The core carries the flux and the coils of a three-phase, 50 Hz wind generator. Sizes are about the shaft axis and from the core's mid-length.

Inside it turns a 12-pole magnet rotor, 108.5 mm across and 46 mm long, with about 0.85 mWb a pole. Its front and rear halves are staggered by 5 degrees. There are 18 coils, each spanning one pole, with one coil side to a slot. A side holds 63.6 mm² of copper in 0.85 mm strands and is laid in by hand from the bore. The rotor must start easily, so keep magnetic locking low.

Outside are two housing halves with seats of 171.9 and 172.05 mm. They clamp the core at 22.6 mm either side of the middle, outside 156 mm diameter, and this length sets their seam within 0.15 mm. Six M6 screws run past on a 172 mm circle, at 45 degree steps with two places left empty.

Braking torque is 50 N m. 3,000 a year.

Flux that reverses at 50 Hz needs thin sheets, so the core is a stack of 0.5 mm M400-50A laminations, stamped and interlocked, 46 mm long to match the rotor.

Eighteen coils with two sides each need 36 slots. A slot has 141 mm², so copper fills 0.45 of it, which hand laying can manage. The mouths are 2.5 mm: wide enough for the strands, narrow enough to limit locking. The slots run straight, because the rotor's stagger is half a slot pitch and so cancels the first harmonic of the locking. The 110 mm bore leaves a 0.75 mm air gap.

Teeth are an even 4.7 mm wide. The yoke behind the slots is 8.5 mm: half a pole's flux over 8.5 x 46 mm gives 1.1 T. Beside the screw notches 5.4 mm is left, and it rises to 1.7 T.

Eight half-round notches of 7.2 mm, one at every step, let the six screws pass, and these key the core against turning.

A stack's length strays by a sheet. So 0.4 mm is ground off each end outside 156 mm diameter, giving two lands 45.2 mm apart. The outside is ground to 172 mm.

The part in FreeCAD (millimetres):

```python
"""Stator core."""

import math
import FreeCAD as App
import Part
from FreeCAD import Vector

SHELL_D = 181
BOSSES, BOSS_CIRCLE = 8, 172
STATOR_D = 172
BORE_D = 110
STACK = 46
LAND_D, LAND_L = 156, 45.2  # the stack strays by a sheet, so two lands on its yoke are ground to this length within 0.05: they set the seam between the housing halves
SLOTS = 36
FIRST_SLOT = 92.5
SLOT_PITCH = 360 / SLOTS
TOOTH_W, MOUTH_W, TIP_R, SLOT_END_R, NOTCH_D = 4.7, 2.5, 56, 77.5, 7.2
Z = Vector(0, 0, 1)


def tan(degrees):
    return math.tan(math.radians(degrees))


def polar(r, degrees):
    return r * math.cos(math.radians(degrees)), r * math.sin(math.radians(degrees))


def slot_round():
    """Centre and radius of a slot's round bottom, between teeth of even width."""
    sine = math.sin(math.radians(SLOT_PITCH / 2))
    centre = (SLOT_END_R + TOOTH_W / 2) / (1 + sine)
    return centre, SLOT_END_R - centre


def slot_section(start):
    """A slot along +x from the radius start, with its mouth to the bore."""
    centre, r = slot_round()
    dx, y = polar(r, 90 + SLOT_PITCH / 2)
    x = centre + dx
    half = y - (x - start) * tan(SLOT_PITCH / 2)
    mouth = start - 2
    points = [
        (x, y),
        (start, half),
        (start, MOUTH_W / 2),
        (mouth, MOUTH_W / 2),
        (mouth, -MOUTH_W / 2),
        (start, -MOUTH_W / 2),
        (start, -half),
        (x, -y),
    ]
    sides = Part.makePolygon([Vector(px, py, 0) for px, py in points])
    end = Part.Arc(Vector(x, -y, 0), Vector(centre + r, 0, 0), Vector(x, y, 0))
    return Part.Face(Part.Wire(sides.Edges + [end.toShape()]))


def stator_stack():
    base = Vector(0, 0, -STACK / 2)
    # the bore's seam lies in a slot mouth, so each tooth tip is one face
    bore = Part.makeCylinder(BORE_D / 2, STACK, base).rotated(Vector(), Z, FIRST_SLOT)
    stack = Part.makeCylinder(STATOR_D / 2, STACK, base).cut(bore)

    slot = slot_section(TIP_R).translated(base).extrude(Vector(0, 0, STACK))
    cutters = [slot.rotated(Vector(), Z, FIRST_SLOT + i * SLOT_PITCH) for i in range(SLOTS)]

    # the screws lie in these notches and key the core
    notch = Part.makeCylinder(NOTCH_D / 2, STACK, Vector(BOSS_CIRCLE / 2, 0, -STACK / 2))
    cutters += [notch.rotated(Vector(), Z, i * 360 / BOSSES) for i in range(BOSSES)]
    return stack.cut(cutters)


def make_ring(outside, bore, width, z):
    base = Vector(0, 0, z)
    return Part.makeCylinder(outside / 2, width, base).cut(Part.makeCylinder(bore / 2, width, base))


core = stator_stack()
for z in (LAND_L / 2, -STACK / 2):
    core = core.cut(make_ring(SHELL_D, LAND_D, (STACK - LAND_L) / 2, z))

result = core
Part.show(result)
```
